- Grip for lifting a 14 kg wall crawler, one on each side; gloved hands, outdoors.
- It plugs into two feet on a flat plate. Their sockets are 9.4 mm across, 9 mm deep and 111 mm apart, and face outward.
- Datum: the sockets' mouths. Their axes lie 9 mm above the plate, which reaches 28 mm outward from the mouths.
- From behind, an M5 screw enters each socket and reaches 7 mm into the grip's end.
- Fingers need 20 mm between plate and grip, and a straight length of 80 mm.
- Load: 400 N upward, spread over the hand.
- 40 a year.

Round 9 mm bar fits the sockets directly and needs only four bends and two threads. It is 6063, bent soft and then solution-treated, quenched and aged to T6, because a 14 mm bend radius is too tight for hardened bar.

The ends run straight for 11 mm, so the M5 thread and its core hole stay out of the bend. Then both legs rise at 35°. That lifts the grip's underside 22 mm above the plate and leaves an 83 mm straight for the hand.

With 400 N spread over that length, the middle carries 200 × (55.5 - 20.75) = 6.95 N m, or 97 MPa in a 9 mm bar. At the socket's mouth, 200 N on a 31 mm lever gives 92 MPa round the core hole. T6 yields at about 170 MPa.

The part in CadQuery (millimetres):

```python
"""Handle."""

import math
import cadquery as cq

SIDES = (-1, 1)
PITCH = {3: 0.5, 4: 0.7, 5: 0.8, 6: 1.0}  # ISO metric coarse
FOOT_Y = (80, -31)
HANDLE_D, HANDLE_BEND, HANDLE_RISE, HANDLE_STUB, HANDLE_LEG, HANDLE_THREAD = 9, 14, 35, 11, 12, 8.5


def polar(radius, angle, centre=(0, 0)):
    return centre[0] + radius * math.cos(math.radians(angle)), centre[1] + radius * math.sin(math.radians(angle))


def tapped(body, plane, spots, d, depth):
    """Blind threads along the plane's normal, with their core holes three pitches deeper."""
    pitch = PITCH[d]
    return (
        body.copyWorkplane(cq.Workplane(plane))
        .pushPoints(spots)
        .circle(d / 2)
        .cutBlind(depth)
        .pushPoints(spots)
        .circle((d - pitch) / 2)
        .cutBlind(depth + 3 * pitch)
    )


def make_handle():
    """Its ends point along -x; x = 0 is their faces, 9 mm inside the sockets' mouths, and z = 0 is their height."""
    half, corner = (FOOT_Y[0] - FOOT_Y[1]) / 2, HANDLE_BEND * math.tan(math.radians(HANDLE_RISE / 2))
    knee = HANDLE_STUB + corner
    x, z = polar(corner + HANDLE_LEG + HANDLE_BEND, HANDLE_RISE, (knee, 0))
    points = [(0, -half, 0), (knee, -half, 0), (x, -half, z), (x, half, z), (knee, half, 0), (0, half, 0)]
    path = cq.Wire.makePolygon([cq.Vector(*p) for p in points]).fillet(HANDLE_BEND)
    handle = cq.Workplane("YZ").center(-half, 0).circle(HANDLE_D / 2).sweep(path)
    return tapped(handle, "YZ", [(s * half, 0) for s in SIDES], 5, HANDLE_THREAD)


result = make_handle()
```
